- Needed: two a year, one per combat robot.
- It covers the leads that cross the robot's centre channel, where a belt runs overhead.
- Datum: top of the 2 mm floor panel, and the middle of the crossing.
- Leads, side by side on the panel: two of 5 mm, four of 2.8 mm, one of 1.5 mm and two of 1.3 mm. With gaps they take 28 mm.
- Two frame rails stand on the panel, from 28.5 to 41.2 mm each side of the middle. Each has a notch for the crossing, 32.6 mm wide and 7.8 mm high, with 3.5 mm upper corners.
- A round brace passes 13 mm above the panel.
- The harness is wired on the bench, with plugs already on its ends. Panel and leads are later fitted from below as one.
- Debris may fall on it.

Plugged leads can't be threaded through a closed tube, so the duct is an open channel that is laid over them. Inside it is 29 mm wide and 6 mm high, for 28 mm of leads up to 5 mm thick.

Walls of 1.5 mm make it 32 × 7.5 mm outside, which leaves 0.3 mm round it in the rail notches. It is 82.4 mm long, so it ends flush with the rails' far faces and no lead touches a notch edge.

Two posts of 8 mm diameter stand against the side walls at mid-length, between the rails. Each has a 2.3 mm pilot hole for a tapping screw through the floor panel. They are 9 mm high, so the screw gets 7.5 mm of thread, and the brace stays 4 mm higher. Posts and thin walls come out of one print in PA12, without tooling.

The model, in OpenSCAD:

```openscad
// Conduit. Open below: it is laid over the harness on the bench.

$fn = 96;

HALF_INCH = 12.7;
PILOT = 2.3;
CHANNEL = 28.5;  // half the width of the weapon channel
RAIL_T = HALF_INCH;
BAY_IN = CHANNEL + RAIL_T;
CONDUIT_ROOM = [29, 6];
CONDUIT_WALL = 1.5;
CONDUIT_R = 3.5;
CONDUIT_W = CONDUIT_ROOM[0] + 2 * CONDUIT_WALL;
CONDUIT_H = CONDUIT_ROOM[1] + CONDUIT_WALL;
CONDUIT_EAR = 19;
PILOT_DEPTH = 9;
CONDUIT_SCREWS = [for (way = [1, -1]) [0, way * CONDUIT_EAR]];
eps = 0.01;

module rounded_rectangle(w, h, r) {
    offset(r = r)
        square([w - 2 * r, h - 2 * r], center = true);
}

// extrudes a YZ profile along x, equally to both sides
module along_x(length) {
    rotate([90, 0, 90])
        linear_extrude(height = length, center = true)
            children();
}

module duct() {
    difference() {
        union() {
            along_x(2 * BAY_IN)
                intersection() {
                    rounded_rectangle(CONDUIT_W, 2 * CONDUIT_H, CONDUIT_R);
                    translate([-CONDUIT_W, 0])
                        square([2 * CONDUIT_W, 2 * CONDUIT_H]);
                }
            for (p = CONDUIT_SCREWS)
                translate(p)
                    cylinder(r = 4, h = PILOT_DEPTH);
        }
        for (p = CONDUIT_SCREWS)
            translate([p[0], p[1], -eps])
                cylinder(d = PILOT, h = PILOT_DEPTH + 2 * eps);
        along_x(2 * (BAY_IN + eps))
            rounded_rectangle(CONDUIT_ROOM[0], 2 * CONDUIT_ROOM[1], CONDUIT_R - CONDUIT_WALL);
    }
}

duct();
```
